Each wing of a drone slides onto its fuselage and is locked by a bought sprung plunger, whose 4 mm pin drops through a tongue on the wing. Design the piece inside the fuselage that holds the plunger.

- The plunger is of stainless steel. It has an M6 x 1 thread, 5 mm long, and is screwed in from above through the skin. Its plain 8 mm collar, above the thread, is bedded in sealant in an 8.1 mm hole in the skin, which is 1 mm of ASA there.
- Its axis is parallel to a plywood rib, 6.3 mm inboard of the rib's inner face.
- The tongue is 4 mm thick and passes through a slot in that rib. It needs 0.5 mm of air above it. From the tongue to the skin there are 7 mm at the rib and 8 mm at the plunger.
- Above the slot the rib offers a strip about 4.5 mm high.
- Somebody may carry the aircraft by one wing: 150 N outward on the pin.
- Rain may get in.
- Needed: 300 a year.

What is wanted is a nut with a flat side. It is a 20 x 14 mm block cut by laser from 5 mm 7075 plate, then drilled and tapped M6. The 5 mm thickness uses the plunger's whole thread and, with the 0.5 mm of air, fits the 7 mm under the skin.

The hole is off centre: 6.3 mm from the edge that is bonded to the rib and 7.7 mm from the other. That puts the axis where the tongue needs it with no spacer.

The block sits inboard of the rib, so an outward pull on the wing presses it against the plywood. Over 20 x 4.5 mm, 150 N is 1.7 MPa. But the pull acts in the middle of the tongue, 4.75 mm below the middle of the strip, so it also tips the block and peels the bond from above. That is 150 x 4.75 = 713 N mm on a section of 20 x 4.5² / 6 = 67.5 mm³, or 10.6 MPa. Less the 1.7 MPa of pressure, 8.9 MPa of tension is left at the upper edge, more than plywood bears across its plies.

So the bond can't hold the block alone; the plunger's collar has to hold its top. At the plunger the skin's middle lies 5.75 mm above the strip's, so the collar takes up to 713 / 5.75 = 124 N. On 8 x 1 mm of skin that is 15.5 MPa, less than half of what ASA bears. The strip then carries 274 N, or 3 MPa, which plywood stands. The sealant gives a little first, so the bond's upper edge may crack under such a pull. If the block moves afterwards when the pin is drawn, it must be bonded afresh.

The plunger itself, screwed in through the skin, holds the block in line while the adhesive cures, so the block needs no locating features. Only its height is left free, as the collar can slide in the skin: a 0.5 mm shim on the tongue, with the wing on, sets it.

Rain may get in, and bare 7075 corrodes, the more so round a stainless thread, which would also lift the bond. So the block gets a conversion coating after tapping, which covers the thread too. It is at most about 1 µm thick, so the M6 still fits, and it is a good ground for the adhesive. The plunger can scratch it on the way in, so the plunger's thread goes in with sealant, which keeps water from between the two metals. The sealant is put on the plunger, not in the hole, where it would be pushed down onto the pin.

CAD program (CadQuery, mm):

```python
"""Lock block. The plunger's nut, M6, of 7075 with a conversion coating after tapping. It is bonded to the fuselage's rib while the plunger, screwed in through the skin, keeps it in line.
The origin is on the plunger's axis, at the block's underside; z is up, and the edge toward +Y is bonded to the rib."""

import cadquery as cq

SNUG = 0.17
HULL_WALL = 1.2
HEAVY_PLY = 4
ROOT_GAP = 0.3
LOCK_Y = -12
LOCK_BLOCK_T = 5
LATCH_THREAD = 6


def pod_rib_y():
    """The rib's outer face, as y measured outward from the wing's root. LOCK_Y, the plunger's axis, is measured likewise."""
    return -ROOT_GAP - HULL_WALL - SNUG


inner = pod_rib_y() - HEAVY_PLY

result = (
    cq.Workplane("XY")
    .moveTo(0, inner - LOCK_Y - 7)
    .rect(20, 14)
    .moveTo(0, 0)
    .circle(LATCH_THREAD / 2)
    .extrude(LOCK_BLOCK_T)
)
```
